Each side plate of a tilting gripper carries three pivot pins that stand out from its inner face. The plate is 8 mm S355 and would bend sideways under them. This piece stiffens it.

- Pivots (y, z): arm (51, 158), drive (281, 227), link (347, 131).
- Forces with the head flat: 7 kN to the rear at the arm pivot, 4.6 kN forward at the drive, 2.4 kN forward at the link. Peaks are about 2.2 times as high.
- They act 21 mm from the plate's inner face.
- The pins measure 20 mm in the side plate and 26 mm in this piece. All seats must line up.
- The moving bushes on these pins start 11 mm from the plate's inner face. A fourth, 26 mm across, swings with the arm and reaches to 5 mm from that face. With the head flat it stands at (184, 218), and it moves up and forward from there.
- Cables pass a window with corners (174, 138), (332, 131), (289, 194) and (174, 156), rounded by 6 mm or more; keep it open.
- Two per gripper, 24 a year.

The arm pin pushes towards the other two, which pull back against it. The shortest way between them is a fork: one leg from the arm pivot to the drive pivot, one to the link pivot. The cable window stays open between the legs.

The drive takes about twice the link's force, so its leg is some 26 mm wide and the link's 12 to 14 mm. Bosses of 22, 22 and 19 mm radius surround the 26 mm seats.

Thickness matters most, because the load stands off the plate. At 10 mm the piece keeps 1 mm from the moving bushes on its pins, and makes 18 mm of steel with the plate. For the same width that has five times the section modulus of 8 mm. The fourth bush reaches deeper than the piece's face, so the drive's leg stays 13 mm below it.

It is laser-cut from S355, like the plate, and welded to it all round. The seats are reamed afterwards, since welding would shift finished ones.

The part in build123d (millimetres):

```python
"""Spine, drawn flat: x is the brief's y (to the rear), y is the brief's z (up), and the thickness runs along z."""

from math import dist
from build123d import *

LEAD_IN = 0.5
ARM_PIVOT, LINK_PIVOT, DRIVE_PIVOT = (51, 158), (347, 131), (281, 227)
PIN_LAND = 26
SPINE, SPINE_BOSSES, SPINE_BLEND = 10, [(ARM_PIVOT, 22), (DRIVE_PIVOT, 22), (LINK_PIVOT, 19)], 4
SPINE_EDGE = [(38, 145), (72, 127, 40), (347, 113), (347, 127), (145, 135, 5), (145, 147, 5), (276, 196, 20), (292, 214), (272, 238), (232, 207, 60), (98, 160, 45), (57, 178)]
UP = (0, 0, 1)
ON, UNDER = (Align.CENTER, Align.CENTER, Align.MIN), (Align.CENTER, Align.CENTER, Align.MAX)
CUT = Mode.SUBTRACT


def at(point, up=UP, along=None):
    """A place whose z points along up."""
    return Location(Plane(origin=point, z_dir=up, x_dir=along))


def outline(corners, plane=Plane.XY):
    """A sketch through corners (u, v), or (u, v, radius) where they are rounded."""
    with BuildSketch(plane) as sketch:
        points = [c[:2] for c in corners]
        turn = sum(a[0] * b[1] - a[1] * b[0] for a, b in zip(points, points[1:] + points[:1]))
        Polygon(*(points if turn > 0 else points[::-1]), align=None)
        for u, v, radius in (c for c in corners if len(c) > 2 and c[2]):
            fillet(sketch.vertices().sort_by_distance((u, v, 0))[0], radius)
    return sketch.sketch


def drill(points, d, deep, up=UP, tip=False):
    """Holes in the piece being built, from points on a face that looks along up."""
    with Locations(*[at(p, up) for p in points]):
        Cylinder(d / 2, deep, align=UNDER, mode=CUT)
        if tip:
            with Locations((0, 0, -deep)):
                Cone(0, d / 2, 0.3 * d, align=UNDER, mode=CUT)


def seat(points, d, deep, up=UP, through=True):
    """Reamed or bored holes, with a lead-in at each mouth."""
    drill(points, d, deep, up)
    with Locations(*[at(p, up) for p in points]):
        Cone(d / 2, d / 2 + LEAD_IN, LEAD_IN, align=UNDER, mode=CUT)
        if through:
            with Locations((0, 0, -deep)):
                Cone(d / 2 + LEAD_IN, d / 2, LEAD_IN, align=ON, mode=CUT)


with BuildPart() as part:
    with BuildSketch() as plan:
        add(outline(SPINE_EDGE))
        for centre, radius in SPINE_BOSSES:
            with Locations(centre):
                Circle(radius)
        fillet([v for v in plan.vertices() if any(abs(dist((v.X, v.Y), centre) - radius) < 0.01 for centre, radius in SPINE_BOSSES)], SPINE_BLEND)
    extrude(amount=SPINE)
    seat([(*centre, SPINE) for centre, _ in SPINE_BOSSES], PIN_LAND, SPINE)

result = part.part
```
